Mount two 10 × 12 mm gear motors side by side under the valve block of a prosthetic knee's damper, so that each turns its valve through a coupling. The mount bears against a flat face at z = 0, 29 mm wide and 15.5 deep, and is held there by two M2.5 screws at x = 0, y = −3.5 and 4.5 from the line of the motors. The motor axes lie at x = ±8; their faces must sit at z = −17.5, and each has a 4 mm boss 0.7 high and M1.6 threads 2.6 deep at y = ±4.5. Couplings 8 mm in diameter turn on both axes from z = −0.4 to −10, and their screws must be reached from the rear. Peak torque is 0.12 N m per motor. A cover keeps splashes off, and 4,000 mounts are built each year.

The couplings need the space at both sides, and the two screws lie between them, so the mount stands there too. That gives a T shape: a 3 mm flange for the motors, with one central post up to the flat face under the valve block.

The post is 6.4 mm wide and clears each coupling by 0.8 mm. It carries both M2.5 screws through its full 17.5 mm height, with 1.75 mm of wall beside each hole. Front and rear stay open for a key to the coupling screws.

At 0.12 N m the load is small, so 6061-T6 is ample. It is milled from solid: outline, post and every hole in one set-up, then the motors' face. The motor bosses locate in 4.1 mm holes. The couplings take up what misalignment remains. M1.6 × 5 screws pass the 3 mm flange and reach 2 mm into the motors, short of the threads' ends.

CAD program (FreeCAD, mm):

```python
"""Motor plate. Both motors on a flange, with a post that stands between the couplings.

Here z = 0 is the motors' face, the brief's z = -17.5, and the post's top at z = 17.5 is the brief's z = 0.
The line of the motors is at y = 29.5, and +y is the rear.
COUPLING_TOP and MOTOR_FACE count from the valve block, which a 3 mm retainer parts from the post."""

import FreeCAD as App
import Part
from FreeCAD import Vector

SIDES = (-1, 1)
BODY_HALF = 14.5
RIB_Y = 22
BLOCK_Y = 38
VALVE_X = 8
VALVE_Y = 29.5
MOTOR_PLATE_T = 3
MOTOR_SCREW_Y = 4.5
PLATE_SCREW_Y = (26, 34)
MOTOR_SHAFT_L = 10
POST_HALF = 3.2
RETAINER_T = 3
COUPLING_L = 9.6
COUPLING_HUB = 2.5
COUPLING_GAP = 0.4


def grid(w, h):
    return [(i * w / 2, j * h / 2) for i in SIDES for j in SIDES]


def block(x, y, z):
    return Part.makeBox(abs(x[1] - x[0]), abs(y[1] - y[0]), abs(z[1] - z[0]), Vector(min(x), min(y), min(z)))


COUPLING_TOP = -RETAINER_T - COUPLING_GAP
MOTOR_FACE = COUPLING_TOP - COUPLING_L + COUPLING_HUB - MOTOR_SHAFT_L
MOTOR_SCREWS = [(x, VALVE_Y + y) for x, y in grid(2 * VALVE_X, 2 * MOTOR_SCREW_Y)]
VALVE_AXES, PLATE_SCREWS = [(s * VALVE_X, VALVE_Y) for s in SIDES], [(0, y) for y in PLATE_SCREW_Y]
POST_H = -MOTOR_FACE - RETAINER_T
MOTOR_PLATE_DRILLS = ((VALVE_AXES, 4.1), (PLATE_SCREWS, 2.9), (MOTOR_SCREWS, 1.8))

plate = block((-BODY_HALF, BODY_HALF), (RIB_Y + 0.3, BLOCK_Y - 0.2), (0, POST_H))
plate = plate.makeFillet(2, [e for e in plate.Edges if e.BoundBox.ZLength > POST_H / 2])
for s in SIDES:
    plate = plate.cut(block((s * POST_HALF, s * 20), (0, 50), (MOTOR_PLATE_T, POST_H)))
for points, d in MOTOR_PLATE_DRILLS:
    for x, y in points:
        plate = plate.cut(Part.makeCylinder(d / 2, POST_H + 2, Vector(x, y, -1)))

result = plate.removeSplitter()
Part.show(result)
```
